Two power modules of 15 kg each and a small coolant tank stand on this shelf in the rear bay of a charging robot. It rests on two rails, 40 mm wide, with 820 mm between their inner faces and 460 mm free lengthwise between posts. From the bay's front post face and the robot's middle line, the modules' M6 screws lie at 127.5, 232.5, 307.5 and 412.5 mm back, each 308 mm to the left and 108 to the right; the tank's two M5 at 232 and 308 back, 385 left; and a 26 mm hose grommet at 270 back, 153 left. Cables run down to the floor within 60 mm of that post face. The shelf is also the floor of an air duct of 4 kg, which is welded on from 126 to 414 mm back and from 120.5 to 401.5 mm to the right. Screws go in from above only, bumps reach 3 g, and 150 are made a year.

A flat sheet won't do. At 3 g this load bends the shelf by about 130 N m, and a plain strip 375 mm wide and 2 mm thick would see over 500 MPa. With both long edges turned up 28 mm, the same sheet sees about 120 MPa, and 40 when standing.

So the shelf is a channel in 2 mm DC01, laser cut with two bends. It is 375 mm deep, from 80 to 455 mm behind the front post face, which clears the cables, holds all the screws and fits between the posts, and 880 mm long, so that it laps each rail by 30 mm and leaves a 10 mm step for a weld. The ends stay flat, because a rim there would add nothing over the rails.

Nobody can hold a nut underneath, so the sheet takes pressed-in clinch nuts: eight holes of 8.7 mm for M6 and two of 6.4 mm for M5. The hose gets a 26 mm hole for its grommet.

The part in build123d (millimetres):

```python
"""Rear shelf. x runs rearward from the robot's middle, with the bay's front post face at x = 360; y runs to the right from its middle line, and z up from the ground."""

from build123d import *

def grid(xs, ys, z=0):
    return [(x, y, z) for x in xs for y in ys]


def pair(half, middle=0):
    return middle - half, middle + half


X = Vector(1, 0, 0)
Z = Vector(0, 0, 1)
ON_BASE = (Align.CENTER, Align.CENTER, Align.MIN)
CLINCH = {4: (7.9, 2, 5.4), 5: (8.7, 2, 6.4), 6: (11, 4, 8.7)}  # across, high, hole in the sheet
FLOOR_Z = 502
TUBE = 40
CAGE_Y = 430
MODULE_X = (540, 720)
MODULE_Y = -100
MODULE_FOOT = 10
TANK_AT = (630, -385)
TANK_HOLES = grid(pair(38), [0])
TANK_WAY_Y = -153
SILL_TOP = FLOOR_Z + TUBE
LEVELS = (SILL_TOP, 840, 1140)  # heights of the robot's rail tops; this shelf lies on the second
SHEET_T = 2
SHELF_RIM = 28
REAR_SHELF_X = (440, 815)
REAR_SHELF_Z = LEVELS[1] + SHEET_T
TWO_CORE = 14
RUNNER_HOLE = 26
SHELF_UNITS = {
    "Computer": ("fanless navigation computer with inertial sensor and Ethernet switch, 24 V 90 W", (170, 260, 80), 3500, "dark grey paint", 5, X, (6, 6, 6, 6, 6, 6, 6, 6, 8)),
    "Router": ("industrial 4G router, fed over Ethernet, 6 W", (90, 110, 35), 350, "#2c5aa0 paint", 4, X, (6, 5)),
    "Screen player": ("LED screen player, fed over Ethernet, 10 W", (110, 150, 30), 500, "dark grey paint", 4, X, (6, 6)),
    "Battery master": ("battery management master, CAN, 24 V 5 W", (110, 170, 40), 600, "aluminium", 4, X, (6, 5, 8, 6)),
    "Charge controller": ("GB/T 27930 charge controller with two coil outputs, 24 V 15 W", (130, 200, 50), 900, "aluminium", 4, X, (8, 6, 6, 6, 6, 6, 5, 6)),
    "Fuse block": ("blade fuse block with minus bar, 24 V 60 A", (70, 150, 35), 250, "black plastic", 4, Z, (12, 8, 8, 8, 8, 6)),
    "Precharge": ("precharge relay with resistor 100 ohm 100 W, coil 24 V", (90, 60, 40), 260, "#c8a040 paint", 4, Z, (4, 4, 4)),
    "Insulation monitor": ("DC meter and two-channel insulation monitor 1000 V with fused inputs, earthed by its base, CAN, 24 V 5 W", (70, 140, 30), 400, "aluminium", 4, Z, (6, 5, 4, 4, 4, 4, 5)),
    "Gun supply": ("isolated converter 24 V to 12 V 10 A with two relays, for a GB/T gun's A+ and A-", (110, 150, 45), 650, "aluminium", 4, X, (8, 5, 8)),
    "Safety controller": ("two-channel safety controller PL d with cross-fault test, 24 V 5 W", (100, 160, 45), 450, "#e0c020 plastic", 4, X, (6, 6, 5, 5, 5, 6, 6, 6)),
    "Coil block": ("terminal block with nine spring plugs, 24 V 6 A", (60, 170, 20), 140, "#3a9a50 plastic", 4, Z, (8, 6, 4, 4, 4, 4, 4, 4, 4)),
    "Standby converter": ("isolated DC/DC supply 260 to 400 V to 26 V, 200 W, with input fuses, undervoltage cut-off and output diode", (60, 115, 28), 380, "aluminium", 4, Z, (4, 4, 6)),
    "Screen relay": ("voltage-sensing relay 24 V 20 A, opens under 26.5 V", (60, 70, 30), 110, "black plastic", 4, Z, (8, 8)),
}
WALL_UNITS = {
    "Safety inputs": ("input and output module of the safety controller, PL d, 24 V 3 W", (80, 240, 40), 420, "#e0c020 plastic", 4, Z, (4, 4, 4, 4, 4, 6, 4, 6, 4, 4, 4, 4)),
    "Smoke detector": ("smoke, carbon monoxide and hydrogen detector for battery cabinets, relay output, 24 V 1 W", (80, 80, 40), 130, "white plastic", 4, Z, (4,)),
}
FOOTED_UNITS = {**SHELF_UNITS, **WALL_UNITS}
UNITS = {
    **FOOTED_UNITS,
    "Charge module": ("isolated DC/DC module, 260 to 400 V in, 200 to 1000 V 100 A out, 30 kW, CAN", (440, 85, 300), 15000, "zinc steel", 6, Z, (12, 12, 12, 12, 6, 6)),
    "Drive converter": ("isolated two-way DC/DC converter 333 V to 48 V with fused outlets, 6 kW, 15 kW for 30 s, IP67", (240, 340, 100), 8500, "aluminium", 6, Z, (TWO_CORE, 10, 8, 13, 13)),
    "Traction controller": ("magnet motor controller 48 V, 120 A, 350 A peak, CAN, with safe torque off and brake output, IP67", (150, 270, 70), 3200, "aluminium", 6, Z, (13, 13, 6, 6, 6, 6, 13, 13, 13, 6, 6)),
    "Steering driver": ("servo driver 48 V, 25 A, 50 A peak, CAN, with safe torque off, IP65", (100, 180, 45), 600, "dark grey paint", 4, Z, (9, 6, 5, 8, 6, 6, 6, 6)),
    "Control converter": ("DC/DC converter and charger 48 V to 24 V, 1.2 kW, IP67", (120, 190, 65), 2000, "aluminium", 5, Z, (10, 12)),
    "Buffer battery": ("LiFePO4 battery 24 V 20 Ah with protection, thermistor, fuses and brass inserts, IP65", (165, 180, 120), 4800, "#3060a8 plastic", 6, Z, (12, 6, 12, 8, 12)),
    "Jump socket": ("capped and fused two-pole jump socket 24 V 50 A in a case with brass inserts, IP67", (70, 60, 45), 180, "red plastic", 4, Z, (12,)),
    "Brake timer": ("fail-safe off-delay of 1.5 s for a spring brake of 24 V 40 W, capacitor fed, IP67", (70, 90, 40), 260, "aluminium", 4, Z, (6, 6)),
    "Isolator": ("battery isolator switch 24 V 100 A in a case with brass inserts, IP67", (110, 70, 50), 280, "red plastic", 4, Z, (12, 12)),
    "Brake unit": ("electric tandem master cylinder with reservoir, rear proportioning valve, ramped stop input and two parking drivers, 120 bar, CAN, 24 V 300 W", (110, 190, 110), 3600, "aluminium", 6, Z, (8, 8, 8, 8, 8, 6, 6, 5, 5)),
}
UNIT_INSET = 12


def at(point, up=Z, along=None):
    """A place with its z axis along up and its x axis along along."""
    return Location(Plane(point, x_dir=along, z_dir=up))


def holes(d, starts, way, depth, mode=Mode.SUBTRACT):
    """Round holes in the part that is being built."""
    with Locations(*[at(start, way) for start in starts]):
        Cylinder(d / 2, depth, align=ON_BASE, mode=mode)


def outline(corners, plane=Plane.XY):
    """A sketch through corners (x, y) or (x, y, radius)."""
    with BuildSketch(plane) as sketch:
        Polygon(*[corner[:2] for corner in corners], align=None)
        for x, y, *radius in corners:
            if radius:
                fillet(sketch.vertices().sort_by_distance((x, y, 0))[0], radius[0])
    return sketch.sketch


def folded(line, t, radii=None, plane=Plane.XY):
    """The section of a strip of thickness t that is bent along this middle line; radii are inside, t if left out."""
    points = [Vector(*p) for p in line]
    ways = [(b - a).normalized() for a, b in zip(points, points[1:])]
    sides = [[], []]
    for k, point in enumerate(points):
        before, after = ways[max(k - 1, 0)], ways[min(k, len(ways) - 1)]
        mitre = Z.cross(before + after) / (1 + before.dot(after)) * t / 2
        turn = before.cross(after).Z
        for side, sign in zip(sides, (1, -1)):
            radius = [(radii[k - 1] if radii else t) + (t if turn * sign < 0 else 0)] if abs(turn) > 0.01 else []
            side.append((*tuple(point + mitre * sign)[:2], *radius))
    return outline(sides[0] + sides[1][::-1], plane)


def base_holes(name):
    length, width, height = UNITS[name][1]
    corners = grid(pair(length / 2 - UNIT_INSET), pair(width / 2 + (MODULE_FOOT if name == "Charge module" else -UNIT_INSET)))
    return corners if UNITS[name][2] > 1000 else corners[::3]


ACROSS = Rot(0, 0, 90)
ON_REAR_SHELF = [("Charge module", Pos(x, MODULE_Y, REAR_SHELF_Z) * ACROSS) for x in MODULE_X]
MODULE_FEET, TANK_PLACE = [place * Pos(p) for name, place in ON_REAR_SHELF for p in base_holes(name)], Pos(*TANK_AT, REAR_SHELF_Z)
TANK_FEET = [TANK_PLACE * Pos(p) for p in TANK_HOLES]

x0, x1 = REAR_SHELF_X[0] + SHEET_T / 2, REAR_SHELF_X[1] - SHEET_T / 2
bottom, rim = REAR_SHELF_Z - SHEET_T / 2, REAR_SHELF_Z + SHELF_RIM
with BuildPart() as shelf:
    extrude(folded([(x0, rim), (x0, bottom), (x1, bottom), (x1, rim)], SHEET_T, plane=Plane.XZ), CAGE_Y + 10, both=True)
    holes(CLINCH[6][2], [foot.position for foot in MODULE_FEET], -Z, SHEET_T)
    holes(CLINCH[5][2], [foot.position for foot in TANK_FEET], -Z, SHEET_T)
    holes(RUNNER_HOLE, [(TANK_AT[0], TANK_WAY_Y, REAR_SHELF_Z)], -Z, SHEET_T)

result = shelf.part
```
